Each pontoon of a small harbour craft is open at the top and closed by a flat 2 mm lid. We need the rim that the lid screws down on. It is welded on the pontoon's 2 mm walls, whose outline is 120 × 540 mm with 28 mm facets at the corners. Midway along the outboard side that outline steps in for a hand recess: 60 deep, 90 wide at the back and 116 at the mouth. The widest unit that must pass through, fore or aft of the recess, measures 76 mm. The lid comes off with hand tools, and the joint has to keep sea water out to IP67. Its seal is a soft sponge gasket, 4 mm wide and 4 mm high when free, to be squeezed by about a third. Allow no more than 15 mm of height. We make 60 a year.

The rim must hold threads and a seal, yet leave 76 mm clear. I laser-cut it from 10 mm aluminium 5052 plate, which welds to the walls, and make it 19 mm wide. That leaves an 82 mm opening.

Sixteen M4 holes sit 9 mm in from the edge, at most 105 apart. They are blind, drilled 8.3 deep with a flat floor, so 1.7 mm of metal keeps water from passing down a thread. A groove 4.4 wide and 2.7 deep is milled on a line 15 mm in from the edge, inboard of the screws. Water that creeps under a screw head is therefore still outside the seal. The groove keeps 1.8 mm of land to the threads and 1.8 to the opening. The lid lands metal to metal on the frame, so the groove's depth sets the squeeze and not the fitter's hand. The outer top edge is rounded to 2 mm.

The part in CadQuery (millimetres):

```python
"""Deck frame."""

import cadquery as cq

LENGTH = 540
PONTOON, FACET = 120, 28
SKIN = 2
FRAME_T = 10
FRAME_W = 19
FRAME_ROUND = 2
RECESS_DEEP = 60
RECESS_BACK = 45
RECESS_MOUTH = 58
SCREW_EDGE = 9
GROOVE_W = 4.4
GROOVE_DEEP = 2.7
GROOVE_INSET = 15
LID_ROW = PONTOON / 2 - SCREW_EDGE
LID_SCREWS = [(x, side * y) for side in (-1, 1) for x, y in [(LID_ROW, 66), (LID_ROW, 152), (LID_ROW, 237), (0, LENGTH / 2 - SCREW_EDGE), (-LID_ROW, 237), (-LID_ROW, 152), (-LID_ROW, 47), (-SCREW_EDGE, 47)]]
FRAME_THREAD = (4, 7.1, 8.3)
TAP_DRILL = {3: 2.5, 4: 3.3, 5: 4.2, 6: 5, 12: 10.5}


def beside(corners, by):
    """The line that runs beside an open line of corners, to its left."""
    ways = [(cq.Vector(b) - cq.Vector(a)).normalized() for a, b in zip(corners, corners[1:])]
    lefts = [cq.Vector(-w.y, w.x) for w in [ways[0], *ways, ways[-1]]]
    return [(cq.Vector(p) + (a + b) * (by / (1 + a.dot(b)))).toTuple()[:2] for p, a, b in zip(corners, lefts, lefts[1:])]


def prism(wires, height):
    return cq.Workplane("XY").newObject(wires).toPending().extrude(height)


def track(line, width):
    """A band of that width along an outline, as its two edges."""
    return line.offset2D(width / 2) + line.offset2D(-width / 2)


def pontoon_plan(inset=0):
    """Outline of a pontoon, so far inside its skin."""
    x, y = PONTOON / 2, LENGTH / 2
    half = [
        (x - RECESS_DEEP, RECESS_BACK),
        (x, RECESS_MOUTH),
        (x, y - FACET),
        (x - FACET, y),
        (FACET - x, y),
        (-x, y - FACET),
    ]
    ring = half + [(a, -b) for a, b in half[::-1]]
    plan = cq.Wire.makePolygon(beside([ring[-1], *ring, ring[0]], inset)[1:-1], close=True)
    return plan.fillet2D(2 * SKIN, plan.Vertices())


frame = prism([pontoon_plan()], FRAME_T).faces(">Z").edges().fillet(FRAME_ROUND)
frame = frame.cut(prism([pontoon_plan(FRAME_W)], FRAME_T))

groove = prism(track(pontoon_plan(GROOVE_INSET), GROOVE_W), GROOVE_DEEP)
frame = frame.cut(groove.translate((0, 0, FRAME_T - GROOVE_DEEP)))

size, thread, drilled = FRAME_THREAD
frame = (
    frame.copyWorkplane(cq.Workplane("XY", origin=(0, 0, FRAME_T)))
    .pushPoints(LID_SCREWS)
    .cboreHole(TAP_DRILL[size], size, thread, drilled)
)

result = frame
```
